Please design the fixed head of a die sinking EDM machine, 120 a year. It guides the vertical ram and holds its screw, indoors under a hood.

Datum: screw's centre plane x 0, column face y 0 (forward positive), underside z 0.

- **Column:** six M16 at x ±30, z 40, 200 and 360; two 10 mm dowels at x 0, z 40 and 360.
- **Rails:** two, 23 x 480, at x ±78, centred on z 245, seated at y 130; M6 every 60.
- **Screw:** axis y 125; two bearings 47 x 14, top at z 530; cap on four M5, 62 circle. The nut's bracket, 72 wide, reaches back to y 95.
- **Motor bracket:** on z 530; four M8 at x ±62, y 217.4 and 255.4.
- **Ram:** 208 wide, leaves downward; two buffers above it seat at z 490, M6 at x ±78, y 183.
- **Hood:** 236 wide inside, screwed to the sides; its back on four M5 in the face y 0, at x ±70, z 440 and 510.
- **Floor plate:** four M6 at x ±85, y 20 and 110.
- **Scale:** inside the right wall, two M4 at y 220, z 102.5 and 437.5.
- **Limit switches:** two inside the left wall, M4 at y 252, z 118 and 146, 344 and 372.
- **Cables:** 44 mm holes at x 0, through the back at z 280 and the top at y 59. M4 for ties: on top at x ±95, y 165; inside the walls at y 269, z 440, and on the left also z 240.
- **Lifting:** two M12 eye bolts on z 530, at x ±80, y 85.

Ram, chuck and electrode weigh 1.7 kN, acting at y 225.

The load hangs well in front of the column: 1.7 x 0.225 = 0.38 kN m. Rails and screw must also stay parallel, or the nut binds. I chose one sand casting in GJL-300, with the rail beds and bearing seat cut in one set-up.

- **Room for the ram:** it is open at the front and below, so a single core forms it together with the screw's channel. The channel is 100 mm wide, which clears the 72 mm nut bracket.
- **Rail beds:** about 25 mm of iron stands behind each. A 4 mm shoulder locates the left rail; the right one is set parallel to it.
- **Top shelf:** at least 40 mm thick. The bearing bore is 28 mm deep and ends on a shoulder that carries the ram's weight.
- **Sides:** pockets behind the beds leave webs of about 14 mm. Without them, solid blocks 72 mm wide would cool last and shrink. The hood's screws go into the 25 mm flange at the column.

The part in FreeCAD (millimetres):

```python
"""Head housing, in the machine's coordinates: the column's face is y 225, y runs backward, and the underside is z 1830."""

import math
import FreeCAD as App
import Part
from FreeCAD import Vector

SIDES = (-1, 1)
TURNS = {"+Z": (0, 0), "-Z": (180, 0), "+X": (0, 90), "-X": (0, -90), "+Y": (-90, 0), "-Y": (90, 0)}  # about x, about y
CLEAR = {3: 3.4, 4: 4.5, 5: 5.5, 6: 6.6, 8: 9, 10: 11, 12: 13.5, 16: 17.5, 20: 22}  # ISO 273, medium
SINK = {3: 6.5, 4: 8, 5: 10, 6: 11, 8: 15, 10: 18, 12: 20, 16: 26}  # DIN 974 counterbores
DRAFT, STOCK, COVE = 1, 4, 6  # castings: degrees of draft, metal left on machined faces, radius of inside corners
PRESS = 0.02  # a pressed pin's hole is reamed so much under its size


def at(x=0, y=0, z=0, way="+Z", spin=0):
    """A place whose own z axis points the given way."""
    about_x, about_y = TURNS[way]
    turn = App.Rotation(Vector(1, 0, 0), about_x) * App.Rotation(Vector(0, 1, 0), about_y) * App.Rotation(Vector(0, 0, 1), spin)
    return App.Placement(Vector(x, y, z), turn)


def polar(radius, angle):
    return radius * math.cos(math.radians(angle)), radius * math.sin(math.radians(angle))


def circle_of(radius, count, z=0, way="+Z", start=0):
    return [at(*polar(radius, start + 360 * k / count), z, way) for k in range(count)]


def grid(xs, ys, zs, way="+Z", spin=0):
    return [at(x, y, z, way, spin) for x in xs for y in ys for z in zs]


def within(frames, places):
    return [frame * place for frame in frames for place in places]


def both(half, middle=0):
    return middle - half, middle + half


Z_TRAVEL = 200
Z_AT = 5
Z_RANGE = (Z_AT - Z_TRAVEL, Z_AT)
BEARING_OD = 47
BEARING_W = 14
CAP_T = 10
SHOULDER_D = 39
SLEEVE_AT = CAP_T + 2 * BEARING_W
Z_NUT_RISE = 45
CAP_SCREWS = circle_of(31, 4, 5.5, "-Z")
SCALE_T = 18
SCALE_EXTRA = 138
Z_MEASURE = 220
COLUMN_HALF = 120
COLUMN_FACE = 225
CABLE_WAY = at(0, COLUMN_FACE, 2110, "+Y")
HEAD_FLOOR = 1820
HEAD_FLOOR_T = 10
HEAD_T = 2
HEAD_SOLE, HEAD_HALF = HEAD_FLOOR + HEAD_FLOOR_T, COLUMN_HALF - HEAD_T
CHEEK_X, CHEEK_FRONT, HEAD_BACK_T, HEAD_SHELF, HEAD_SHELF_TOP = 106, -50, 25, 2320, 2360
RAM_BACK = 55
RAIL_X = 78
RAIL_MID = 2075
RAIL_STACK = 40
RAIL_BED = RAM_BACK + RAIL_STACK
RAILS = grid(both(RAIL_X), [RAIL_BED], [RAIL_MID], "-Y", 90)
RAIL_SCREWS = grid(range(-210, 211, 60), [0], [13])
HEAD_SCREWS = grid(both(30), [COLUMN_FACE - HEAD_BACK_T], (1870, 2030, 2190), "-Y")
HEAD_DOWELS, HEAD_DOWEL_HOLE = grid([0], [COLUMN_FACE + 15], (1870, 2190), "-Y"), 10 - PRESS
HEAD_EYES = grid(both(80), [140], [HEAD_SHELF_TOP])
SHELF_WAY = at(0, 166, HEAD_SHELF_TOP)
SHELF_WAY_D = 44
FLOOR_SCREWS = grid(both(85), (115, 205), [HEAD_FLOOR + 6.5], "-Z")
BUFFERS = grid(both(RAIL_X), [RAM_BACK - 13], [HEAD_SHELF], "-Z")
HOOD_SCREW_Y = 213
HOOD_SCREWS = [at(s * COLUMN_HALF, HOOD_SCREW_Y, z, way) for s, way in ((-1, "-X"), (1, "+X")) for z in (2004, 2172, 2225)]
COLLAR_SCREWS = [at(s * (COLUMN_HALF + HEAD_T), HOOD_SCREW_Y, 1852, way) for s, way in ((-1, "-X"), (1, "+X"))]
HEAD_BACK_SCREWS = grid(both(70), [COLUMN_FACE + HEAD_T], (2270, 2340), "+Y")  # the back stays on, and the cover draws off forward for greasing
DOG_Y = -15
DOG_Z = 2170
LIMIT_T = 12
LIMIT_LEAD = 13
LIMITS = grid([-CHEEK_X], [DOG_Y - 12], (DOG_Z + Z_RANGE[0] - LIMIT_LEAD, DOG_Z + Z_RANGE[1] + LIMIT_LEAD), "+X")
LIMIT_SCREWS = grid(both(14), [0], [LIMIT_T - 4])
Z_SCREW_Y = RAM_BACK + Z_NUT_RISE
Z_FEED = at(0, Z_SCREW_Y, HEAD_SHELF_TOP - SLEEVE_AT)
Z_CAP = Z_FEED * at(z=SLEEVE_AT + CAP_T, way="-Z")
BELT_CENTRES = 111.4
MOTOR_Y = Z_SCREW_Y - BELT_CENTRES
BRIDGE_FOOT = 12
BRIDGE = at(0, MOTOR_Y, HEAD_SHELF_TOP)
BRIDGE_SCREWS = grid(both(62), both(19), [BRIDGE_FOOT])
SCALE = at(CHEEK_X, 2, 2100, "-X")
SCALE_SCREWS = within([SCALE], grid(both((Z_MEASURE + SCALE_EXTRA) / 2 - 11.5), [3], [SCALE_T]))
HEAD_MOUNTS = [*grid(both(95), [60], [HEAD_SHELF_TOP], spin=90), *grid([-CHEEK_X], [-44], (2270, 2070), "+X"), at(CHEEK_X, -44, 2270, "-X")]


def prism(points, z0, z1):
    """An outline (x, y) extruded along Z."""
    corners = [Vector(x, y, z0) for x, y in points]
    return Part.Face(Part.makePolygon(corners + corners[:1])).extrude(Vector(0, 0, z1 - z0))


def rounded_rect(x, y0, y1, z0, z1, radius):
    """A rectangle with round corners, square to the x axis."""
    k = radius * (1 - math.sqrt(0.5))

    def line(a, b):
        return Part.LineSegment(Vector(x, *a), Vector(x, *b)).toShape()

    def arc(a, b, c):
        return Part.Arc(Vector(x, *a), Vector(x, *b), Vector(x, *c)).toShape()

    return Part.Wire([
        line((y0 + radius, z0), (y1 - radius, z0)),
        arc((y1 - radius, z0), (y1 - k, z0 + k), (y1, z0 + radius)),
        line((y1, z0 + radius), (y1, z1 - radius)),
        arc((y1, z1 - radius), (y1 - k, z1 - k), (y1 - radius, z1)),
        line((y1 - radius, z1), (y0 + radius, z1)),
        arc((y0 + radius, z1), (y0 + k, z1 - k), (y0, z1 - radius)),
        line((y0, z1 - radius), (y0, z0 + radius)),
        arc((y0, z0 + radius), (y0 + k, z0 + k), (y0 + radius, z0)),
    ])


def drafted_pocket(start, end, y0, y1, z0, z1, radius, cove):
    """A pocket that narrows by the draft from start to end along X, with its far edges rounded."""
    inset = abs(end - start) * math.tan(math.radians(DRAFT))
    mouth = rounded_rect(start, y0, y1, z0, z1, radius)
    floor = rounded_rect(end, y0 + inset, y1 - inset, z0 + inset, z1 - inset, radius - inset)
    solid = Part.makeLoft([mouth, floor], True, True)
    return solid.makeFillet(cove, [e for e in solid.Edges if abs(e.CenterOfMass.x - end) < 0.01])


def rounds(places, d, z0, z1):
    """A cylinder along the z axis of each place."""
    cylinder = Part.makeCylinder(d / 2, z1 - z0, Vector(0, 0, z0))
    return [cylinder.transformed(place.toMatrix()) for place in places]


def lead_in(mouth, d, size=1):
    """A chamfer in the mouth of a bore."""
    cone = Part.makeCone(d / 2 - 0.5, d / 2 + size + 0.5, size + 1, Vector(0, 0, -size - 0.5))
    return cone.transformed(mouth.toMatrix())


def clear_holes(screws, size, grip, sink):
    """Clearance holes under screws' heads, counterbored to the depth sink."""
    return rounds(screws, CLEAR[size], -grip, 0) + rounds(screws, SINK[size], 0, sink)


def tapped_holes(screws, size, grip, depth):
    """Threads that begin a grip's length under screws' heads."""
    return rounds(screws, size, -grip - depth, -grip)


def head_casting():
    """Moulded on its side, parted down the middle."""
    front = CHEEK_FRONT - 2
    front_side = front + HEAD_HALF * math.tan(math.radians(DRAFT))
    casting = prism([(0, front), (HEAD_HALF, front_side), (HEAD_HALF, COLUMN_FACE), (-HEAD_HALF, COLUMN_FACE), (-HEAD_HALF, front_side)], HEAD_SOLE, HEAD_SHELF_TOP)
    side = HEAD_HALF + STOCK
    for s in SIDES:
        for z0, z1 in ((HEAD_SOLE + 28, RAIL_MID - 7), (RAIL_MID + 7, HEAD_SHELF)):
            casting = casting.cut(drafted_pocket(s * side, s * 64, RAIL_BED + 25, COLUMN_FACE - HEAD_BACK_T, z0, z1, 12, COVE))
    return casting


def head_core(reach=10):
    """The channel of the ram's screw."""
    y0, y1 = CHEEK_FRONT - reach, COLUMN_FACE - HEAD_BACK_T - 3
    z0, z1 = HEAD_SOLE - reach, HEAD_SHELF - STOCK
    core = Part.makeBox(100, y1 - y0, z1 - z0, Vector(-50, y0, z0))
    core = core.makeFillet(7, [e for e in core.Edges if abs(e.CenterOfMass.y - y1) < 0.01 and abs(e.CenterOfMass.z - (z0 + z1) / 2) < 0.01])
    return core.makeFillet(COVE, [e for e in core.Edges if abs(e.CenterOfMass.z - z1) < 0.01 and e.CenterOfMass.y > CHEEK_FRONT])


def ram_room(reach=10):
    """The room of the ram, milled to the beds of its rails."""
    y0, shoulder = CHEEK_FRONT - reach, -RAIL_X - 11.5
    return prism([
        (-CHEEK_X, y0), (CHEEK_X, y0), (CHEEK_X, RAIL_BED),
        (shoulder, RAIL_BED), (shoulder, RAIL_BED - 4), (-CHEEK_X, RAIL_BED - 4),  # leaves the shoulder of the master rail
    ], HEAD_SOLE - reach, HEAD_SHELF)


housing = head_casting()
housing = housing.cut(head_core())
housing = housing.cut(ram_room())

holes = [
    *rounds([Z_FEED], SHOULDER_D, -20, CAP_T),
    *rounds([Z_FEED], BEARING_OD, CAP_T, SLEEVE_AT),
    lead_in(Z_FEED * at(z=SLEEVE_AT), BEARING_OD),
    *rounds([CABLE_WAY, SHELF_WAY], SHELF_WAY_D, -55, 0),
    *clear_holes(HEAD_SCREWS, 16, HEAD_BACK_T, 10),
    *rounds(HEAD_DOWELS, HEAD_DOWEL_HOLE, 15, 50),
    *tapped_holes(HEAD_EYES, 12, 0, 24),
    *tapped_holes(within(RAILS, RAIL_SCREWS), 6, 13, 15),
    *tapped_holes(within([Z_CAP], CAP_SCREWS), 5, 4.5, 11),
    *tapped_holes(within([BRIDGE], BRIDGE_SCREWS), 8, BRIDGE_FOOT, 18),
    *tapped_holes(FLOOR_SCREWS, 6, 3.5, 16),
    *tapped_holes(BUFFERS, 6, 0, 12),
    *tapped_holes(HOOD_SCREWS + HEAD_BACK_SCREWS, 5, HEAD_T, 12),
    *tapped_holes(COLLAR_SCREWS, 5, 2 * HEAD_T, 12),
    *tapped_holes(within(LIMITS, LIMIT_SCREWS), 4, LIMIT_T - 4, HEAD_HALF - CHEEK_X),
    *tapped_holes(SCALE_SCREWS, 4, SCALE_T, HEAD_HALF - CHEEK_X),
    *tapped_holes(HEAD_MOUNTS, 4, 0, HEAD_HALF - CHEEK_X),
]
for hole in holes:
    housing = housing.cut(hole)

result = housing
Part.show(result)
```
